- Joins two drives in a walking robot's hip: it is carried by the yaw drive and holds the pitch drive.
- Datum: the pitch axis is z, the yaw axis is x, and they cross at the origin.
- Yaw drive: output face at x = 81, pilot 42 mm, eight M5 threads on a 60 mm circle, 6 mm key pin at z = -30.
- Pitch drive: its 130 mm case bears on a face at z = -6 and lies below it. Its 110 mm neck passes toward +z. Eight M5 screws on a 121 mm circle.
- A 5 mm cable bundle comes out of the yaw drive's centre and must reach the pitch drive's motor end.
- The thigh's inner cover swings round the pitch axis, level with the ring and 70 mm from the axis. It comes within 47 degrees of the yaw axis on either side.
- Peak moments: 250 N m about z, and 185 N m about each of x and y.
- Indoors, dry. 200 a year.

The moment about y is the awkward one, because it bends the ring across its thin side just where the cable has to leave. A 12 mm ring has about 72 mm of width beside a 20 mm window. 185 N m would put 107 MPa there, and the leg would feel soft.

So four cheeks, 11 to 12 mm thick beside the window, stand above and below the ring and lead the moment round the window into the foot. Along the window they grow from about 42 to 52 mm in overall height, and the stress stays below 30 MPa. They lie outside the screw heads on the 60 mm circle, and run out into the ring in a 25 mm radius.

The foot is 10 mm thick, with the pilot bored right through for the cable. On the case side the cheeks are bored to 131.5 mm, which clears the case by 0.75 mm.

It is milled from a block of 7075-T6, the cheeks' slopes first, then tumbled and anodised.

The part in FreeCAD (millimetres):

```python
"""Hip yaw yoke."""

import math

import FreeCAD as App
import Part
from FreeCAD import Vector


def sin(degrees):
    return math.sin(math.radians(degrees))


def cos(degrees):
    return math.cos(math.radians(degrees))


# outlines are drawn in (y, z), (x, z) and (x, y)
SHEET = {"x": App.Rotation(Vector(1, 1, 1), 120), "y": App.Rotation(Vector(1, 0, 0), 90), "z": App.Rotation()}
AXIS = {"x": Vector(1, 0, 0), "y": Vector(0, 1, 0), "z": Vector(0, 0, 1)}
FAR = 2000
CLEAR = {2: 2.4, 2.5: 2.9, 3: 3.4, 4: 4.5, 5: 5.5, 6: 6.6}
CAP = {2: (3.8, 1.5), 2.5: (4.5, 2), 3: (5.5, 2.5), 4: (7, 3), 5: (8.5, 4), 6: (10, 5)}  # ISO 4762: head, key
DOWEL_SLIP = 0.05


def spot(axis, point, level):
    """The point in space at that level along the axis."""
    return SHEET[axis].multVec(Vector(point[0], point[1], 0)) + AXIS[axis] * level


def polar(radius, degrees):
    return (radius * cos(degrees), radius * sin(degrees))


def circle_of(diameter, count):
    """A bolt circle; its first hole lies half a step off the first axis."""
    return [polar(diameter / 2, 180 / count + 360 * k / count) for k in range(count)]


def belt(*pegs):
    """The face inside a band drawn anticlockwise round pegs (x, y, radius); it passes inside those of negative radius."""
    pegs = list(pegs)
    ways = [math.atan2(b[1] - a[1], b[0] - a[0]) + math.asin((a[2] - b[2]) / math.dist(a[:2], b[:2]))
            for a, b in zip(pegs, pegs[1:] + pegs[:1])]

    def on(peg, way):
        return Vector(peg[0] + peg[2] * math.sin(way), peg[1] - peg[2] * math.cos(way), 0)

    edges = []
    for k, peg in enumerate(pegs):
        turn = math.copysign((math.copysign(1, peg[2]) * (ways[k] - ways[k - 1])) % math.tau, peg[2])
        if abs(peg[2] * turn) > 1e-5:
            edges.append(Part.Arc(on(peg, ways[k - 1]), on(peg, ways[k - 1] + turn / 2), on(peg, ways[k])).toShape())
        edges.append(Part.LineSegment(on(peg, ways[k]), on(pegs[(k + 1) % len(pegs)], ways[k])).toShape())
    return Part.Face(Part.Wire(edges))


def oblong(u0, u1, v0, v1, r):
    return belt((u0 + r, v0 + r, r), (u1 - r, v0 + r, r), (u1 - r, v1 - r, r), (u0 + r, v1 - r, r))


def pad(axis, outline, low=-FAR, high=FAR):
    """Extrudes an outline between two levels along an axis."""
    placement = App.Placement(AXIS[axis] * low, SHEET[axis])
    return outline.transformed(placement.toMatrix()).extrude(AXIS[axis] * (high - low))


def rods(axis, points, d, a=-FAR, b=FAR):
    return [Part.makeCylinder(d / 2, b - a, spot(axis, p, a), AXIS[axis]) for p in points]


BOLTS = 8
MEDIUM = dict(pilot=42, out_circle=60, out_m=5, boss_m=5)
LARGE = dict(case=130, neck=110, case_circle=121, case_m=5, ring=12)
FOOT_THICK = 10
YAW_REACH = 81
WINDOW_HALF = 10
WINDOW_LONG = 16
WINDOW_CORNER = 4.5
CHEEK_IN, CHEEK_OUT, CHEEK_HIGH, CHEEK_ROOT, CHEEK_RUN_OUT = 35.5, 46, 26, 3.2, 25  # on the hip's yokes


def case_seat(axis, m):
    """The bore and holes for a module's case."""
    return rods(axis, [(0, 0)], m["neck"]) + rods(axis, circle_of(m["case_circle"], BOLTS), CLEAR[m["case_m"]])


def yoke_holes(held, carrier, reach):
    """The cable leaves by a window under the foot."""
    inner, high = reach - FOOT_THICK, held["ring"] / 2 + 6
    # a pin on the bolt circle clocks the link, so that its zero survives a repair
    key, key_hole = carrier["out_circle"] / 2, carrier["boss_m"] + 1 + DOWEL_SLIP
    window = pad("x", oblong(-WINDOW_HALF, WINDOW_HALF, -high, high, WINDOW_CORNER),
                 max(inner - WINDOW_LONG, held["neck"] / 2 + 4), inner)
    return (case_seat("z", held)
            + [window]
            + rods("x", [(0, 0)], carrier["pilot"], inner, reach)
            + rods("x", circle_of(carrier["out_circle"], BOLTS), CLEAR[carrier["out_m"]], inner, reach)
            + rods("x", [(0, -key)], key_hole, inner, reach))


def yoke_plan(held, reach, half, waist):
    return belt((0, 0, held["case"] / 2 + 2), *[(x, -y, r) for x, y, r in waist],
                (reach, -half, 0), (reach, half, 0), *waist[::-1])


def hip_yoke(held, reach, waist):
    """A yoke with four cheeks, which take the leg's bending moment from the ring's screws round the window into the foot. They stand outside the foot's
    screws, and run out in a radius."""
    rim, inner, hub = held["ring"] / 2, reach - FOOT_THICK, MEDIUM["out_circle"] / 2 + 7
    plan = yoke_plan(held, reach, CHEEK_OUT, waist)
    toe = circle_of(held["case_circle"], BOLTS)[1][0] + CAP[held["case_m"]][0] / 2 + 1
    slope = [(inner - 2, CHEEK_HIGH - 8, 8), (toe, rim + CHEEK_RUN_OUT, -CHEEK_RUN_OUT), (0, rim, 0)]
    blend = (math.sqrt((hub + 10) ** 2 - (CHEEK_HIGH + 10) ** 2) + 0.5, CHEEK_HIGH + 10)
    edge = [(CHEEK_OUT, CHEEK_HIGH, 0), (blend[0], blend[1], -10), (0, 0, hub),
            (-blend[0], blend[1], -10), (-CHEEK_OUT, CHEEK_HIGH, 0)]

    side = belt((reach, -CHEEK_HIGH, 0), (reach, CHEEK_HIGH, 0), *slope, *[(x, -z, r) for x, z, r in slope[::-1]])
    yoke = pad("z", plan, -CHEEK_HIGH, CHEEK_HIGH).common(pad("y", side))
    yoke = yoke.cut(pad("z", oblong(-FAR, inner, -CHEEK_IN, CHEEK_IN, CHEEK_ROOT)))
    yoke = yoke.cut(rods("z", [(0, 0)], held["case"] + 1.5, -FAR, -rim))
    yoke = yoke.fuse(pad("z", plan, -rim, rim)).removeSplitter()
    foot = pad("x", belt(*edge, *[(-y, -z, r) for y, z, r in edge]), inner, reach)
    yoke = yoke.fuse(foot).removeSplitter()
    for hole in yoke_holes(held, MEDIUM, reach):
        yoke = yoke.cut(hole)
    return yoke.removeSplitter()


# its waist clears the thigh's inner cover
result = hip_yoke(LARGE, YAW_REACH, [(*polar(LARGE["case"] / 2 + 22.5, 51), -20)])
Part.show(result)
```
